Each tooth of a motor's stator needs an insulator on both ends, to carry the wire round the steel. One part must serve front and rear. Datum: the core's end face; y is the distance from the motor's axis.

- The tooth is 10 mm wide, from y = 42 to the yoke at y = 51. Teeth are 30° apart. Inside y = 42 the tooth widens into a tip, which ends 1.5 mm short of the slot's middle.
- The yoke has a 2 mm hole at y = 53.
- A 0.25 mm liner covers the steel inside each slot. It stands 3 mm beyond the core as a cuff, which needs backing against the wire.
- The coil is 4.6 mm thick at its inner side and 6.8 mm at its outer side, in 0.63 mm wire. A 3 mm lane between neighbouring coils stays free for the needle.
- At the rear, a 1.2 mm terminal pin stands at y = 52.6 and carries a board whose near face is 13.5 mm above the core.
- Room: y from 40.7, the core's bore, through which the rotor slides in, to 54.5, where tape is wound round the rear insulators; and 13 mm high.
- Hot varnish and a hot winding.
- 480,000 a year.

PPS with 40 % glass keeps its shape in the heat, and at 480,000 a year it is moulded. The mould parts at the face that sits on the tooth.

A saddle 10 mm wide and 4 mm high lifts the wire off the steel and turns it over 1 mm corners. It is hollow from below, with walls of about 1.5 mm, so it does not sink. Cheeks 1.1 mm thick rise to 11 mm. That is 7 mm above the saddle, just over the coil's 6.8 mm. Their ends stop 1.5 mm short of the slot's middle, so two neighbours leave the 3 mm lane.

A 1.9 mm peg drops into the yoke's hole and holds the part against the pull of the wire. Above it, a post has a 1.35 mm hole, 3.6 mm deep, for the pin. The pin is bonded, because glass-filled PPS would crack round a press fit. On the front the hole stays empty.

CAD program (FreeCAD, mm):

```python
"""Bobbin half. Sits on the end of a tooth at z = 0, between the cuffs of two liners, which it backs; y is the radius."""

import FreeCAD as App
import Part
from FreeCAD import Vector
from math import cos, radians, tan

CORE_DRAFT = 2
TEETH = 12
TOOTH_W = 10
SLOT_IN = 42
SLOT_OUT = 51
LANE = 3                                            # stays free between two coils, for the 2 mm winding needle
BOBBIN_WALL, BOBBIN_CAP, BOBBIN_H, BOBBIN_DRAFT, SADDLE_R = 1.1, 4, 11, 0.5, 1
POST_AT = 52.6
POST_W = 3.2
PEG_AT = 53
PEG_D = 1.9
PEG_L = 2
PIN_DEPTH = 3.6
PIN_SEAT_D = 1.35
HALF_SLOT = radians(180 / TEETH)


def lean(length, angle):
    return length * tan(radians(angle))


def pad(width, height, radius, y, z):
    """The outline of a rectangle centred on (0, y, z); a radius rounds its corners."""
    dx, dy = width / 2 - radius, height / 2 - radius
    corners = [Vector(dx, y + dy, z), Vector(-dx, y + dy, z), Vector(-dx, y - dy, z), Vector(dx, y - dy, z)]
    if radius == 0:
        return Part.makePolygon(corners + corners[:1])
    arcs = [Part.makeCircle(radius, c, Vector(0, 0, 1), 90 * i, 90 * i + 90) for i, c in enumerate(corners)]
    sides = [Part.makeLine(a.Vertexes[-1].Point, b.Vertexes[0].Point) for a, b in zip(arcs, arcs[1:] + arcs[:1])]
    return Part.Wire([edge for pair in zip(arcs, sides) for edge in pair])


def drafted(width, height, radius, y, rise, angle):
    """The pad drawn up from z = 0, with its sides leaning in by the angle."""
    inset = lean(rise, angle)
    base = pad(width, height, radius, y, 0)
    top = pad(width - 2 * inset, height - 2 * inset, radius - inset if radius else 0, y, rise)
    return Part.makeLoft([base, top], True, True)


def beside_slot(y, gap):
    """How far from a tooth's centre line a point at y lies, if it keeps that gap from the slot's middle."""
    return y * tan(HALF_SLOT) - gap / cos(HALF_SLOT)


# cheeks, and the hollow saddle between them
cheeks = []
for y0 in (SLOT_IN - BOBBIN_WALL, SLOT_OUT):
    half = beside_slot(y0, LANE / 2)
    cheeks.append(drafted(2 * half, BOBBIN_WALL, 0, y0 + BOBBIN_WALL / 2, BOBBIN_H, BOBBIN_DRAFT))

half, top = TOOTH_W / 2, TOOTH_W / 2 - lean(BOBBIN_CAP, BOBBIN_DRAFT)
y0 = SLOT_IN - 0.3
profile = Part.makePolygon([
    Vector(-half, y0, 0),
    Vector(half, y0, 0),
    Vector(top, y0, BOBBIN_CAP),
    Vector(-top, y0, BOBBIN_CAP),
    Vector(-half, y0, 0),
])
saddle = Part.Face(profile).extrude(Vector(0, SLOT_OUT - SLOT_IN + 0.6, 0))
ridges = [e for e in saddle.Edges if e.CenterOfMass.z > BOBBIN_CAP - 0.01 and abs(e.CenterOfMass.x) > 1]
saddle = saddle.makeFillet(SADDLE_R, ridges)
hollow = drafted(TOOTH_W - 3, SLOT_OUT - SLOT_IN - 1, 1, (SLOT_IN + SLOT_OUT) / 2, BOBBIN_CAP - 1.5, CORE_DRAFT)
saddle = saddle.cut(hollow)

# post for the terminal pin, and the peg that locates the bobbin in the yoke
post = drafted(POST_W + 0.6, POST_W - 0.2, 0.6, POST_AT + 0.1, BOBBIN_H, BOBBIN_DRAFT)
pin_seat = Part.makeCylinder(PIN_SEAT_D / 2, PIN_DEPTH, Vector(0, POST_AT, BOBBIN_H - PIN_DEPTH))
peg = Part.makeCylinder(PEG_D / 2, PEG_L, Vector(0, PEG_AT, -PEG_L))
peg = peg.makeChamfer(0.3, [e for e in peg.Edges if e.CenterOfMass.z < -PEG_L + 0.01])

bobbin = cheeks[0].multiFuse([cheeks[1], saddle, post, peg]).cut(pin_seat).removeSplitter()

result = bobbin
Part.show(result)
```
